A mobile robot's laser scanner weighs 0.13 kg and has to sit with its 50 mm square underside 88 mm above a steel base plate. Design the support for one side; an identical one, turned round, holds the other. Measured from the scanner's upright axis, its M3 threads lie at the corners of a 40 mm square, and the plate has one M4 thread 45 mm out to each side, 14 mm behind its round front edge. Keep within 35 mm ahead of and behind the axis, where the cover and other units begin. Allow for 5 g when the robot hits a sill. 600 are needed a year.

Two levels with offset screws suggest a Z, laser-cut from 2 mm 5052 and folded twice. No tool has to be made.

The upper flange points inward under the scanner and takes two M3 screws from below. The foot points outward, so its M4 screw stands 20 mm outside the scanner's side and a driver reaches it from above. The upright web is 7 mm outside the scanner.

The bracket is 52 mm wide, which spans both M3 screws and stays inside the 35 mm limits. The front 12 mm of the foot overhangs the plate's edge; the other 40 mm bears on the plate, ahead of the screw and behind it. At 5 g each bracket carries 0.13 × 49 / 2 = 3.2 N. Across the web that gives 3.2 × 86 / 34.7 = 8 MPa, so stiffness and easy folding set the thickness. The 5 mm foot hole lets the pair settle before tightening.

The model, in build123d:

```python
"""Lidar bracket.

The origin is on the scanner's upright axis, 130 mm below the base plate's top; z points up and the front is -y.
LIDAR_Y is the scanner's place on the robot, and cancels out here.
"""

import math
from build123d import *

UP = (0, 0, 1)
DOWN = (0, 0, -1)
CUT = Mode.SUBTRACT
CLEAR = {3: 3.4, 4: 4.5, 5: 5.5, 6: 6.6, 8: 9}


def at(x, y, z, way=UP):
    """A place whose z points along way: for a screw, toward its head."""
    return Plane((x, y, z), z_dir=way).location


def around(*bearings):
    return [Rot(0, 0, bearing) for bearing in bearings]


def on(frames, places):
    return [frame * place for frame in frames for place in places]


def grid(xs, ys, zs, way=UP):
    return [at(x, y, z, way) for x in xs for y in ys for z in zs]


def pair(half, middle=0):
    return middle + half, middle - half


CHASSIS = (124, 130)
LIDAR_Y, LIDAR_Z = -222, 218
HALVES = around(0, 180)  # the bracket and its twin, turned round
LIDAR_BRACKETS, LIDAR_BRACKET_SCREW = on([Pos(0, LIDAR_Y, 0)], HALVES), at(45, 0, CHASSIS[1] + 2)
LIDAR_SCREWS = grid(pair(20), pair(20, LIDAR_Y), [LIDAR_Z - 2], DOWN)


def outline(points, plane=Plane.XY):
    """A closed sketch through (u, v) or, where the corner is rounded, (u, v, radius)."""
    with BuildSketch(plane) as shape:
        with BuildLine():
            Polyline([point[:2] for point in points], close=True)
        make_face()
        for u, v, *radius in points:
            if radius:
                fillet(shape.vertices().sort_by_distance((u, v, 0))[0], radius[0])
    return shape.sketch


def headings(line):
    ways = [(Vector(b[:2]) - Vector(a[:2])).normalized() for a, b in zip(line, line[1:])]
    return zip(line, [ways[0], *ways], [*ways, ways[-1]])


def inset(line, wall):
    """The line that runs one wall to the left of the given one."""
    points = []
    for (u, v, *radius), before, after in headings(line):
        shift = Vector(-before.Y - after.Y, before.X + after.X) * wall / (1 + before.dot(after))
        points.append((u + shift.X, v + shift.Y, *(r - math.copysign(wall, before.cross(after).Z) for r in radius)))
    return points


def walled(line, wall, plane=Plane.XZ):
    return outline(line + inset(line, wall)[::-1], plane)


def folded(line, thickness, plane=Plane.XY):
    """The section of a sheet that lies left of the line, bent with an inside radius of one thickness."""
    bends = [(*point, thickness * (2 if before.cross(after).Z > 0 else 1)) for point, before, after in headings(line)]
    return walled([line[0], *bends[1:-1], line[-1]], thickness, plane)


def barrel(d, z0, z1, places=(Pos(),), mode=Mode.ADD):
    with Locations(on(places, [Pos(0, 0, (z0 + z1) / 2)])):
        Cylinder(d / 2, abs(z1 - z0), mode=mode)


def holes(d, places, depth=40):
    barrel(d, 0.5, -depth, places, CUT)


with BuildPart() as bracket:
    extrude(folded([(12, LIDAR_Z - 2), (32, LIDAR_Z - 2), (32, CHASSIS[1]), (53, CHASSIS[1])], 2, Plane.XZ), 26, both=True)
    holes(5, [LIDAR_BRACKET_SCREW], 3)
    holes(CLEAR[3], on([LIDAR_BRACKETS[0].inverse()], LIDAR_SCREWS), 3)

result = bracket.part
```
